In an upright air gun for 35 mm ice balls, this part forms the chamber and carries the barrel. It screws up by hand into a fixed flange with an M60 x 1.5 thread, until its top face meets a lip with a 48 mm opening. The thread begins 12 mm below the lip and its last 3 mm are run-out. Below the flange it must pass through a 68 mm tube. The barrel, 52 mm outside, screws in from below with an M48 x 1.5 spigot 14.3 mm long, and pinches a 2 mm rubber disc whose fingers hold the ball. This joint is made up once, with thread lock, and the bush is then screwed in and out by the barrel. The ball is dropped in from above, may be 5 % over size, and must lie wholly below the lip. Pressure stays under 2 bar even if a ball jams, and there is meltwater. One gun has one, so 20 a year.

A ball 5 % over size measures 36.75 mm, so the bore is 37 mm. It flares at 45 degrees to 49 mm at the top, just wider than the lip's opening, and a dropped ball meets no edge.

The rubber disc lies 37 mm below the top. The ball settles on its fingers with its top about 9 mm below the bush's top face, so it is clear of the lip. Below the disc's seat is a socket 16 mm deep, 13 mm of M48 x 1.5 thread and 3 mm of run-out. A 14.3 mm spigot leaves 1.7 mm for the 2 mm disc, which is pinched by 0.3 mm as the barrel's shoulder comes home.

Outside, the upper 16 mm carry the M60 x 1.5 thread with a 3 mm run-out. The body below is 67.5 mm, which passes the 68 mm tube and leaves 9.75 mm of wall round the barrel's thread and 9.5 mm at its run-out. It is 53 mm long.

It is turned from thick 6061 tube, which saves boring out the middle, and anodised against meltwater and wear from hand changes.

The model, in CadQuery:

```python
"""Chamber bush 35."""

import cadquery as cq

BREECH_MOUTH = 48
BREECH_THREAD = 60
RUN_OUT = 3
CALIBRES = {25: (27, 39, 42), 35: (37, 48, 52), 45: (48, 60, 64)}
CHAMBER_D = 67.5
CHAMBER_L = 53
CHAMBER_DEPTH = 37
CHAMBER_SPIGOT = 16


def turned(outside, inside):
    """A body round Z; each side is a list of (diameter, z) from the bottom up."""
    section = [(d / 2, z) for d, z in [*outside, *reversed(inside)]]
    return cq.Workplane("XZ").polyline(section).close().revolve(360, (0, 0), (0, 1))


def spigot(d, shoulder, end):
    """A fine thread above a shoulder, with its run-out."""
    return [(d - 2.5, shoulder), (d - 2.5, shoulder + RUN_OUT), (d, shoulder + RUN_OUT), (d, end - 1), (d - 2, end)]


def nut_thread(d, mouth, floor):
    return [(d, mouth), (d, floor - RUN_OUT), (d + 0.5, floor - RUN_OUT), (d + 0.5, floor)]


def chamber_bush(ball):
    """Screws up against the breech flange's lip; the barrel screws into it and pinches the retainer."""
    bore, screw, _ = CALIBRES[ball]
    mouth = BREECH_MOUTH + 1
    outside = [
        (CHAMBER_D - 2, -CHAMBER_L),
        (CHAMBER_D, 1 - CHAMBER_L),
        (CHAMBER_D, -CHAMBER_SPIGOT - 1),
        (CHAMBER_D - 2, -CHAMBER_SPIGOT),
        *spigot(BREECH_THREAD, -CHAMBER_SPIGOT, 0),
    ]
    inside = [
        *nut_thread(screw, -CHAMBER_L, -CHAMBER_DEPTH),
        (bore, -CHAMBER_DEPTH),
        (bore, (bore - mouth) / 2),
        (mouth, 0),
    ]
    return turned(outside, inside)


result = chamber_bush(35)
```
